Seven loose rollers, 14.97 mm in diameter on a 60.5 mm circle, surround this part, the rotor of a hydraulic motor; its centre orbits 2.25 mm off their axis, six times for each turn it makes. It must seal the chambers between the rollers, and slides between two hard flat faces 15 mm apart. A rocking link takes up to 208 N·m from its middle by a 12-tooth spline, module 1.75 and 25°, 24.5 mm over the teeth. The link also drives the valve, whose timing counts on a gap of the spline in line with the middle of each lobe. Oil at 140 bar pushes it against the rollers with about 10 kN, and at 200 bar with 14 kN. The yearly need is 5,000, from a shop without a form grinder.

Six orbits a turn inside seven rollers call for six lobes. Their outline is a shortened epicycloid, moved inward by the roller's radius and 0.005 mm of play, so every roller stays close to the rotor all the way round. That makes it 50 mm across the lobes.

Rolling contact under 10 kN wants bearing steel, so it is 100Cr6, hardened right through. The blank is turned and its spline broached while soft. The lobes are wire-cut after hardening, lined up with the spline's gaps, and then polished, because there is no form grinder. It is slow, but the profile then carries no distortion from the quench.

The faces are ground to 14.97 mm, which leaves 0.03 mm of end play: enough to slide, little enough to seal. Between the spline's roots and the valleys of the lobes 7.9 mm of steel remains. The bore has 0.5 mm chamfers at both ends.

The model, in CadQuery:

```python
"""Rotor."""

import cadquery as cq
from math import acos, cos, degrees, pi, radians, sin, tan

CHAMBERS = 7
ECCENTRICITY, TIP_PLAY = 2.25, 0.005
ROLLER_CIRCLE, POCKET_D = 60.5, 15
ROLLER_D = POCKET_D - 0.03  # rollers are sorted in steps of 0.005 and picked to set the play at the lobes; this is the middle one
STATOR_T = 15
EDGE = 0.5
ROTOR_T = STATOR_T - 0.03  # rotor and rollers; the bolts' clamp takes up a part of this end play
TEETH, MODULE, SHIFT = 12, 1.75, 0.3
PRESSURE_ANGLE = 25  # such splines have 30, which no hob here cuts
SOCKET_MINOR, SOCKET_MAJOR, SOCKET_PLAY = 20, 25.2, 0.15  # the link's tilt takes up this play


def polar(radius, angle):
    return radius * cos(radians(angle)), radius * sin(radians(angle))


def spline_flank(root, tip, backlash=0, points=3):
    """Points of an involute flank, as radius and angle from the middle of the tooth."""
    pitch, base = MODULE * TEETH, MODULE * TEETH * cos(radians(PRESSURE_ANGLE))
    involute = lambda d: tan(acos(base / d)) - acos(base / d)
    thickness = MODULE * (pi / 2 + 2 * SHIFT * tan(radians(PRESSURE_ANGLE))) - backlash
    start = max(root, base)
    diameters = [start + (tip - start) * k / (points - 1) for k in range(points)]
    return [(d / 2, degrees(thickness / pitch + involute(pitch) - involute(d))) for d in diameters]


def spline_teeth(root, tip, backlash=0):
    flank = spline_flank(root, tip, backlash)
    lower = [polar(r, -a) for r, a in flank]
    upper = [polar(r, a) for r, a in flank]
    tooth = (
        cq.Workplane("XY")
        .moveTo(*lower[0])
        .threePointArc(lower[1], lower[2])
        .threePointArc((tip / 2, 0), upper[2])
        .threePointArc(upper[1], upper[0])
        .close()
        .extrude(ROTOR_T / 2, both=True)
        .val()
    )
    return cq.Workplane("XY").polarArray(0, 0, 360, TEETH).eachpoint(lambda loc: tooth.moved(loc))


def lobe_point(angle):
    """The rotor's outline: a shortened epicycloid, offset inward by the roller's radius."""
    big = cq.Vector(*polar(ROLLER_CIRCLE / 2, angle))
    small = cq.Vector(*polar(ECCENTRICITY, CHAMBERS * angle))
    return big + small - (big + small * CHAMBERS).normalized() * (ROLLER_D / 2 + TIP_PLAY)


rotor = (
    cq.Workplane("XY")
    .spline([lobe_point(angle) for angle in range(0, 360, 2)], periodic=True, makeWire=True)
    .extrude(ROTOR_T / 2, both=True)
    .faces(">Z")
    .workplane(origin=(0, 0, 0))
    .hole(SOCKET_MINOR)
    .faces("|Z")
    .edges("%CIRCLE")
    .chamfer(EDGE)
    .cut(spline_teeth(SOCKET_MINOR, SOCKET_MAJOR, -SOCKET_PLAY))
)

result = rotor
```
